- Hollow shaft that stands still in a rotary coupling. Powder runs through it and needs 15 mm clear. A housing turns round it at up to 60 rpm, with a magnetic fluid seal whose flux returns through the shaft.
- Neighbours, in mm from the gas riser's axis towards the furnace:
  - feeder flange, bore 21: -31.5 to -26
  - riser, saddle for 25 diameter, mouth 12: 0
  - wave washers, 25.4 x 28.6, 75 N: 14.5 to 16.5
  - 6805 bearing, sliding inner ring: 16.5 to 23.5
  - toothed pole rings, bore 25.1, radial gap 0.1, slid on wet over the shaft's end: 25.5 to 50.3
  - 6804 bearing: 52.3 to 59.3
  - spout clamping that bearing, M20 x 1, 10 N m: 72 to 80
- Knocks on the riser put 20.5 N m on the flange joint.
- 0.01 mbar to 1.5 bar, argon or nitrogen, 0 to 80 °C.
- 300 a year.

The seal's flux returns through this shaft, so it must be magnetic, and it should not rust: 17-4PH, turned from aged bar. The 24.9 mm seal land and both journals, 24.99 and 19.99 mm, are ground between centres, which keeps the 0.1 mm gap even.

The step down to 20 mm lets the end pass the wet teeth 2.5 mm clear. The end enters the 6804 bearing 2.4 mm before the land reaches a tooth, so the magnet cannot pull the two together.

A 17 mm bore leaves about 0.9 mm of wall under the thread. Tightening pulls with 10/(0.2 x 0.02) = 2.5 kN on 50 mm², or 50 MPa. At the flange end the bore opens to 19 mm, and 20.5 N m on 295 mm³ makes 70 MPa.

A 28.6 mm collar backs the wave washers and a 25.2 mm seat centres them. The front shoulder is 23 mm across, so it touches only the inner ring. A 10 mm side hole opens inside the riser's mouth.

The part in CadQuery (millimetres):

```python
"""Shaft."""

import cadquery as cq

EDGE = 0.3  # broken edges
FIT = 0.03  # close sliding fit, off the inner piece
KF_DEPTH = 2.5
KF25_AT = -34
CAP_AT = 13.5
BEARING_L = 7
FRONT_BORE = 20
JOURNAL_D, FRONT_JOURNAL_D = 24.99, 19.99  # 25 g5 and 20 g5
INNER_SHOULDER_D = 23
SPACER_L, UNDERCUT_W, UNDERCUT_DEPTH = 2, 1, 0.2
SHAFT_D = 25
BORE = 17
FLANGE_L, SPIGOT_D = 8, 21  # the welded joint
SHAFT_AT, SHAFT_END = KF25_AT + KF_DEPTH, 80  # the end enters the front bearing before the land reaches a tooth
FUNNEL_D, FUNNEL_L, GAS_HOLE_D = 19, 1.7, 10
SPOUT_PITCH = 1
SHAFT_THREAD_L = 10
CREST_D = FRONT_BORE - FIT  # the shaft's thread slides through the bearing
COLLAR_D, COLLAR_L, RAMP_L = 28.6, 1.8, 1.5
WAVES = 3
WAVE_T = 0.4
WAVE_H = 1.2
WAVE_SEAT_D, WAVE_SEAT_L = 25.2, 1.2
CAP_WALL = 3
LAND_D = 24.9
MAGNET_L = 6
TEETH = 8
TOOTH_W = 0.3
GROOVE_W = 1
TOOTH_PITCH = TOOTH_W + GROOVE_W
POLE_L = TEETH * TOOTH_PITCH - GROOVE_W
STACK_AT = CAP_AT + CAP_WALL
WAVES_AT = [STACK_AT - WAVE_H - i * WAVE_T for i in reversed(range(WAVES))]
COLLAR_AT, LAND_AT = WAVES_AT[0] - COLLAR_L, STACK_AT + BEARING_L
MAGNET_AT = LAND_AT + SPACER_L + POLE_L
POLES_AT = (MAGNET_AT - POLE_L, MAGNET_AT + MAGNET_L)
FRONT_AT = POLES_AT[1] + POLE_L + SPACER_L


def turned(*points):
    """Revolves (diameter, height) points about the Z axis."""
    outline = [(0, points[0][1]), *[(d / 2, z) for d, z in points], (0, points[-1][1])]
    return cq.Workplane("XZ").polyline(outline).close().revolve(360, (0, 0, 0), (0, 1, 0))


neck_at, thread_at = KF25_AT + FLANGE_L, SHAFT_END - SHAFT_THREAD_L
seat_end = WAVES_AT[0] + WAVE_SEAT_L
undercut_d = FRONT_BORE - 2 * UNDERCUT_DEPTH

shaft = turned(
    (SPIGOT_D - FIT, SHAFT_AT),
    (SPIGOT_D - FIT, neck_at),
    (SHAFT_D, neck_at),
    (SHAFT_D, COLLAR_AT),
    (COLLAR_D, COLLAR_AT),
    (COLLAR_D, WAVES_AT[0]),
    (WAVE_SEAT_D, WAVES_AT[0]),
    (WAVE_SEAT_D, seat_end),
    (JOURNAL_D, seat_end),
    (JOURNAL_D, LAND_AT),
    (LAND_D, LAND_AT),
    (LAND_D, FRONT_AT - RAMP_L),
    (INNER_SHOULDER_D, FRONT_AT),
    (undercut_d, FRONT_AT),
    (undercut_d, FRONT_AT + UNDERCUT_W),
    (FRONT_JOURNAL_D, FRONT_AT + UNDERCUT_W),
    (FRONT_JOURNAL_D, thread_at - SPOUT_PITCH),
    (CREST_D, thread_at),
    (CREST_D, SHAFT_END),
)
shaft = shaft.cut(turned((FUNNEL_D, SHAFT_AT), (BORE, SHAFT_AT + FUNNEL_L), (BORE, SHAFT_END)))

# the thread's lead-in, then the broken edges of the bore and the collar
shaft = shaft.faces(">Z").edges(cq.selectors.RadiusNthSelector(-1)).chamfer(0.7 * SPOUT_PITCH)
shaft = shaft.faces(">Z").edges(cq.selectors.RadiusNthSelector(0)).chamfer(EDGE)
shaft = shaft.edges(cq.selectors.RadiusNthSelector(-1)).edges("<Z").chamfer(EDGE)

# the gas hole, through one wall
shaft = shaft.cut(cq.Workplane("YZ").circle(GAS_HOLE_D / 2).extrude(-SHAFT_D))

result = shaft
```
